Design the base that joins a motor to an exoskeleton's joint drive and holds its ball screw: 240 a year. Datum: screw axis and the drive frame's top face.

- Two 10 × 26 × 8 mm angular-contact bearings, each up to 0.12 mm thin, take 3.25 kN either way. A flat retainer presses them from above.
- The frame has M4 threads at (±11, ±15), a 4 mm dowel at (0, 19) standing 5 mm proud, a 27 mm central hole and a 14 × 7 mm plug slot at (0, −19). A step rises 29 mm behind the axis.
- The motor's can, 56 outside and 50 inside, starts 8 mm up and is held by two M3 screws at height 13, at its sides.
- The housing below is 40 mm wide. Clothing mustn't catch where can meets housing; there is room for 27 mm down its sides.

Indoor use.

Bearing seat and can spigot must run true to each other, so I turn both in one chucking from 6061, then mill the slots.

The bearings rest on a 2 mm lip. The retainer touches only the bearings, so the lip carries the clamping force of its four M4 screws as well as the thrust. Tightened to 1.5 N m, each pulls about 1.5 / (0.2 × 0.004) = 1,875 N, and all four 7,500 N. With the thrust, that shears the lip round a 26 mm circle: (7,500 + 3,250) / (π × 26 × 2) = 66 MPa. On a lever of 1 mm it also bends it: 10,750 × 1 × 6 / (π × 26 × 2²) = 197 MPa. 6061-T6 yields at about 160 MPa in shear and 275 in bending, so the lip holds, but 1.5 N m is the most these screws may get. In the other direction four M4 screws through retainer and base carry 0.81 kN each.

The base ends at 17.7 mm, while a full pair of bearings stands at 18. That 0.3 mm exceeds the 0.24 mm by which a pair may be thin, so the retainer always presses on the bearings.

The spigot is 49.88 mm, leaving play for the can and anodising. The largest diameter is 56 mm, 1 mm clear of the step. Below the face, a cone tapers to 42 mm and is slotted 40.4 mm wide, so two skirts lead the round can smoothly onto the flat housing.

The part in build123d (millimetres):

```python
"""Motor base. A cone that straddles the housing and holds the screw's thrust bearings."""

import math
from build123d import *

FRAME_HALF, CHEEK = 17, 3
SIDE = FRAME_HALF + CHEEK
SIDE_PLAY = 0.2
CAN_D, CAN_BORE, CAN_Z, CONE_TIP = 56, 50, 8, (42, -24)
THRUST_BEARING = (10, 26, 8)
BASE_LIP = 2
BEARING_NIP = 0.3
BASE_TOP = BASE_LIP + 2 * THRUST_BEARING[2]
BASE_SCREWS, BASE_DOWEL_Y, BASE_WIRE_Y, MOTOR_WAY = [(x, y) for x in (-11, 11) for y in (-15, 15)], 19, -19, (14, 7)
CAN_SCREW_Z = 13
CAN_SCREW_AT = (0, 180)
SPIGOT_PLAY = 0.12
PITCH = {2.5: 0.45, 3: 0.5, 4: 0.7, 5: 0.8, 6: 1, 8: 1.25}
CLEARANCE = {2.5: 2.9, 3: 3.4, 4: 4.5, 5: 5.5, 6: 6.6, 8: 9}
TAP_DRILL = {2.5: 2.05, 3: 2.5, 4: 3.3, 5: 4.2, 6: 5, 8: 6.8}
Z = Vector(0, 0, 1)
CUT = Mode.SUBTRACT


def polar(r, angle, about=(0, 0)):
    return about[0] + r * math.cos(math.radians(angle)), about[1] + r * math.sin(math.radians(angle))


def outline(corners):
    """A sketch through corners (u, v) or (u, v, radius)."""
    points, ends = [Vector(*c[:2]) for c in corners], []
    for k, corner in enumerate(corners):
        back, on = (points[k - 1] - points[k]).normalized(), (points[(k + 1) % len(points)] - points[k]).normalized()
        r, half = corner[2] if len(corner) > 2 else 0, math.radians(back.get_angle(on)) / 2
        ends.append([points[k] + way * r for way in (back / math.tan(half), (back + on).normalized() * (1 / math.sin(half) - 1), on / math.tan(half))])
    with BuildSketch(mode=Mode.PRIVATE) as sketch:
        with BuildLine():
            for before, arc in zip(ends[-1:] + ends, ends):
                if (before[2] - arc[0]).length > 1e-6:
                    Line(before[2], arc[0])
                if (arc[0] - arc[2]).length > 1e-6:
                    ThreePointArc(*arc)
        make_face()
    return sketch.sketch


def oblong(u0, u1, v0, v1, r=0):
    return outline([(u0, v0, r), (u1, v0, r), (u1, v1, r), (u0, v1, r)])


def upward(sketch, z0, z1, mode=Mode.ADD):
    """Extrudes a sketch in x, y."""
    extrude(Plane.XY.offset(z0) * sketch, z1 - z0, dir=Z, mode=mode)


def turned(profile, mode=Mode.ADD):
    """Revolves corners (diameter, z) about z."""
    return revolve(Plane.XZ * outline([(c[0] / 2, *c[1:]) for c in profile]), Axis.Z, mode=mode)


def facing(point, way):
    return Plane(point, z_dir=way).location


def stepped(mouths, way, steps):
    """Holes from each mouth along way, through (diameter, depth) steps."""
    tool = turned([(0, 0), *steps, (0, steps[-1][1])], Mode.PRIVATE)
    add([facing(mouth, way) * tool for mouth in mouths], mode=CUT)


def drilled(mouths, way, d, depth, lead=0):
    stepped(mouths, way, [(d + 2 * lead, 0), *[(d, lead)] * bool(lead), (d, depth)])


def tapped(mouths, way, m, depth, pilot=None):
    """Tapped to depth; the tap drill goes on three pitches, or to pilot."""
    pilot = pilot or depth + 3 * PITCH[m]
    stepped(mouths, way, [(m, 0), (m, depth), *[(TAP_DRILL[m], depth), (TAP_DRILL[m], pilot)] * (pilot > depth)])


def at_z(z, points):
    return [(*p, z) for p in points]


def radial(z, r=CAN_D / 2):
    """Mouth and inward way of each screw round a motor can."""
    return [((*polar(r, a), z), Vector(*polar(-1, a))) for a in CAN_SCREW_AT]


def motor_way(inset=0):
    """The slot through which a motor's plugs pass"""
    w, h = (size / 2 - inset for size in MOTOR_WAY)
    return oblong(-w, w, -h, h, h)


spigot, top = CAN_BORE - SPIGOT_PLAY, BASE_TOP - BEARING_NIP
with BuildPart() as part:
    turned([(0, CONE_TIP[1]), CONE_TIP, (CAN_D, CAN_Z - 2), (CAN_D, CAN_Z), (spigot, CAN_Z), (spigot, top - 0.5), (spigot - 1, top), (0, top)])
    upward(oblong(-SIDE - SIDE_PLAY, SIDE + SIDE_PLAY, -CAN_D, CAN_D), CONE_TIP[1], 0, CUT)
    seat = THRUST_BEARING[1]
    stepped([(0, 0, top)], -Z, [(seat + 1, 0), (seat, 0.5), (seat, top - BASE_LIP), (seat - 4, top - BASE_LIP), (seat - 4, top)])
    drilled(at_z(0, BASE_SCREWS), Z, CLEARANCE[4], top)
    upward(Pos(0, BASE_WIRE_Y) * motor_way(), 0, top, CUT)
    drilled([(0, BASE_DOWEL_Y, 0)], Z, 4, 6, 0.4)
    for mouth, way in radial(CAN_SCREW_Z, spigot / 2):
        tapped([mouth], way, 3, 6.5)

result = part.part
```
